Please design the lid for a small guide-arm holder on the front of a welding carriage. It closes the channel in which the arm lies, and it must also clamp the arm at any length.

The holder is an aluminium block with a front face 38 mm wide and 32 mm high. Datum is the middle of that face. The channel runs along the width, 16 mm high and 5 mm deep, and the steel arm fills it. Four M3 threads, 6 mm deep, sit at 14 mm to each side and 11.6 mm above and below the datum.

The arm must not slip under 20 N. The welder resets it with a hex key, often in gloves. Nothing should stand out of the lid to catch spatter, apart from what clamps the arm. 300 a year.

The clamping thread is used often, and in soft metal it would wear out. I therefore make the lid of mild steel, laser-cut from 5 mm plate and painted, with the same 38 x 32 mm outline as the holder.

An M5 thread goes through the middle, right over the arm. The 5 mm plate gives it a full diameter of engagement, and a 6 mm set screw reaches the arm with 1 mm to spare. To hold 20 N at a friction of 0.15 on two faces, it must press with 20 / 0.3 = 67 N, which is a light turn of the key.

Four countersunk M3x10 screws hold the lid and finish flush, so spatter finds no heads to cling to. They leave 5 mm of thread in the holder.

CAD program (FreeCAD, mm):

```python
"""Guide cover."""

import FreeCAD as App
import Part
from FreeCAD import Vector

SIDES = (1, -1)
CLEAR = {3: 3.4, 4: 4.5, 5: 5.5, 6: 6.6, 8: 9.0}  # ISO 273 medium
SUNK_HEAD = {3: (6.72, 2), 4: (8.96, 2.5)}  # ISO 10642: head, key
GUIDE_SIZE = (38, 32, 14)
GUIDE_COVER_T = 5
GUIDE_SCREWS = [(a * 14, b * 11.6) for a in SIDES for b in SIDES]


def panel(w, h, t, r):
    box = Part.makeBox(w, h, t, Vector(-w / 2, -h / 2, 0))
    corners = [e for e in box.Edges if e.BoundBox.ZLength > t / 2]
    return box.makeFillet(r, corners)


def countersunk(size, depth, x, y, top):
    head = SUNK_HEAD[size][0]
    sink = (head - CLEAR[size]) / 2
    hole = Part.makeCylinder(CLEAR[size] / 2, depth, Vector(x, y, top - depth))
    cone = Part.makeCone(CLEAR[size] / 2, head / 2, sink, Vector(x, y, top - sink))
    return hole.fuse(cone)


w, h, _ = GUIDE_SIZE
cover = panel(w, h, GUIDE_COVER_T, 0.5)
for x, y in GUIDE_SCREWS:
    cover = cover.cut(countersunk(3, GUIDE_COVER_T, x, y, GUIDE_COVER_T))
cover = cover.cut(Part.makeCylinder(5 / 2, GUIDE_COVER_T))

result = cover.removeSplitter()
Part.show(result)
```
